This link carries the knee drive's output to a sliding lower-leg bar; 200 a year. Datum: knee axis and the fixed link's face, depth towards the wearer.

Drive side: a bearing of 50 mm bore, its shim 2.2 mm inside the face, and a hub 4.5 mm inside. The hub has eight M5 threads on 39 mm and a 4 mm dowel 8 mm off axis, in line with one of the threads. A felt ring in the fixed link's 70 mm opening wipes a 58 mm boss. End stops suit a link 60 mm wide.

The bar is 36 × 12 mm, between depths 5.5 and 17.5. Its top moves from 30 mm above the axis to 140 mm below. A 60 × 50 mm plate with M5 threads at ±23.65 and ±15 mm, centred 170 mm below, clamps it. An M6 index screw enters either edge 172 mm below. A cover needs M3 threads at ±24 mm, level with the axis and 20 mm below.

Each step bends it with 91 N m sideways; knee torque peaks at 147 N m.

The bar sets the shape: a channel 60 mm wide, reaching 195 mm below the axis, milled from 7075. At the longest setting the bar still fills the whole 50 mm clamp, with 5 mm to spare.

The channel is 36.3 mm wide and 11.8 mm deep, so the 12 mm bar stands 0.2 mm proud and the plate clamps it, not the sleeve. When short, the bar slides over the hub screws, so their heads are sunk below the channel floor. A 49.96 mm spigot centres the sleeve in the bearing, and the 58 mm boss clamps the inner ring through its shim.

At the pocketed middle, 91 N m on 1,970 mm³ gives 46 MPa in tension. The boss root (estimated 155 MPa) and clamp counterbores (173) are worse. The root has a 2 mm radius, and thin anodising keeps a fatigue limit of about 200 MPa. The clamp's counterbores stay 1 mm off the channel, leaving 1.85 mm outside. A pocket 24 × 104 mm thins the floor to 2.5 mm.

The part in CadQuery (millimetres):

```python
"""Shank sleeve.

The origin is on the knee axis, in the sleeve's outer face, which lies 0.5 mm deep from the fixed link's face.
y points up the leg and z away from the wearer, so a depth is 0.5 - z.
"""

import math
import cadquery as cq

PITCH = {2.5: 0.45, 3: 0.5, 4: 0.7, 5: 0.8, 6: 1, 8: 1.25, 12: 1.75}
CLEAR = {2.5: 2.7, 3: 3.4, 4: 4.5, 5: 5.5, 6: 6.6}
COUNTERBORE = {4: 7.5, 5: 9}


def polar(radius, angle):
    return (radius * math.cos(math.radians(angle)), radius * math.sin(math.radians(angle)))


def bolt_circle(diameter, count, first=0):
    return [polar(diameter / 2, first + 360 * k / count) for k in range(count)]


def grid(xs, ys):
    return [(x, y) for y in ys for x in xs]


class Link:
    def __init__(self, width, length, bar, clamp):
        self.width = width
        self.length = length
        self.bar = bar
        self.clamp = clamp


BAR_T = 12
ROLLER_BORE = 50
ROLLER_Z = 3
SHIM_T = 0.3
BOSS_TOP = ROLLER_Z - SHIM_T
BOSS_D, HUB_FOOT = 58, 5
BOSS_ROOT = 2
DOWEL_D = 4
SHROUD_BOLT_PITCH = 20
SHROUD_THREAD_L = 7
HUB_DOWEL = polar(8, 22.5)
HUB_BOLTS, HUB_SEAT = bolt_circle(39, 8, 22.5), 0.4
SHANK_LINK = Link(width=60, length=195, bar=36, clamp=50)
LINK_T = 17
CLAMP_PINCH = 0.2
CLAMP_SEAT = -6.2
SLIDE_PLAY = 0.3
SLEEVE_EDGE = 0.8
CHANNEL_FLOOR = BAR_T - LINK_T
CLAMP_WEB = 1  # the clamp screws' counterbores lie so near the channel, and leave the rest of the wall at the sleeve's edge
POCKET_FLOOR, POCKET_RIM, POCKET_CORNER = -2.5, 6, 9  # in the floor of the channel
THUMB_AT = 172
THUMB_Z = CHANNEL_FLOOR - BAR_T / 2
INDEX_THREAD = 6


def core_depth(thread, depth):
    return depth + 3 * PITCH[thread]


def tapped_hole(thread, depth):
    """Runs up from the origin."""
    core, floor = (thread - PITCH[thread]) / 2, core_depth(thread, depth)
    return (
        cq.Workplane("XZ")
        .polyline([(0, 0), (thread / 2, 0), (thread / 2, depth), (core, depth), (core, floor), (0, floor + 0.36 * core)])
        .close()
        .revolve(360, (0, 0, 0), (0, 1, 0))
    )


SLEEVE_BACK = CLAMP_PINCH - LINK_T


def wall_middle(link):
    return (link.width + link.bar) / 4


def shroud_bolts(link):
    return grid((-wall_middle(link), wall_middle(link)), (0, -SHROUD_BOLT_PITCH))


def clamp_centre(link):
    return link.length - link.clamp / 2


def clamp_bolts(link):
    x, y = (link.bar + SLIDE_PLAY + COUNTERBORE[5]) / 2 + CLAMP_WEB, link.clamp / 2 - 10
    return grid((-x, x), (-y, y))


def sleeve_block(link, height, inset=0):
    """The sleeve's outline, drawn in by the inset and extruded."""
    r, low = link.width / 2 - inset, inset - link.length
    return (
        cq.Workplane("XY")
        .moveTo(r, 0)
        .threePointArc((0, r), (-r, 0))
        .lineTo(-r, low)
        .lineTo(r, low)
        .close()
        .extrude(height)
        .edges("|Z and <Y")
        .fillet(4 - inset)
    )


def sleeve_pocket(link):
    top, low = -BOSS_D / 2 - POCKET_RIM, link.clamp - link.length + POCKET_RIM
    return (
        cq.Workplane("XY", origin=(0, (top + low) / 2, POCKET_FLOOR))
        .rect(link.bar - 2 * POCKET_RIM, top - low)
        .extrude(-LINK_T)
        .edges("|Z")
        .fillet(POCKET_CORNER)
    )


def sleeve_boss(link):
    """Its root blends into the sleeve's face, as far as that face reaches."""
    r, hub = BOSS_D / 2, ROLLER_BORE / 2 - 0.02
    mid = BOSS_ROOT * (1 - math.sqrt(0.5))
    return (
        cq.Workplane("XZ")
        .lineTo(r + BOSS_ROOT, 0)
        .threePointArc((r + mid, mid), (r, BOSS_ROOT))
        .lineTo(r, BOSS_TOP - 0.2)
        .lineTo(r - 0.2, BOSS_TOP)
        .lineTo(hub, BOSS_TOP)
        .lineTo(hub, HUB_FOOT - 0.4)
        .lineTo(hub - 0.4, HUB_FOOT)
        .lineTo(0, HUB_FOOT)
        .close()
        .revolve(360, (0, 0, 0), (0, 1, 0))
        .intersect(sleeve_block(link, HUB_FOOT, SLEEVE_EDGE))
    )


def sleeve(link):
    """A channel for the sliding bar, with a boss that is centred in the output bearing and clamps its inner race."""
    bar = cq.Workplane("XY", origin=(0, 0, CHANNEL_FLOOR)).rect(link.bar + SLIDE_PLAY, 3 * link.length).extrude(-LINK_T)
    below = cq.Workplane(cq.Plane(origin=(0, 0, -LINK_T), xDir=(1, 0, 0), normal=(0, 0, -1)))
    channel = (
        sleeve_block(link, SLEEVE_BACK)
        .faces(">Z")
        .edges()
        .chamfer(SLEEVE_EDGE)
        .union(sleeve_boss(link))
        .cut(bar)
        .cut(sleeve_pocket(link))
        .copyWorkplane(below)
        .pushPoints(HUB_BOLTS)
        .cboreHole(CLEAR[5], COUNTERBORE[5], LINK_T + HUB_SEAT)
        .copyWorkplane(cq.Workplane("XY", origin=(0, 0, HUB_FOOT)))
        .pushPoints([HUB_DOWEL])
        .hole(DOWEL_D + 0.1)
        .copyWorkplane(cq.Workplane("XY"))
        .pushPoints([(x, y - clamp_centre(link)) for x, y in clamp_bolts(link)])
        .cboreHole(CLEAR[5], COUNTERBORE[5], -CLAMP_SEAT)
    )
    for x, y in shroud_bolts(link):
        channel = channel.cut(tapped_hole(3, SHROUD_THREAD_L).translate((x, y, SLEEVE_BACK)))
    return channel


thumb_holes = (
    cq.Workplane("YZ", origin=(0, -THUMB_AT, THUMB_Z))
    .circle(INDEX_THREAD / 2)
    .extrude(SHANK_LINK.width, both=True)
)

result = sleeve(SHANK_LINK).cut(thumb_holes)
```
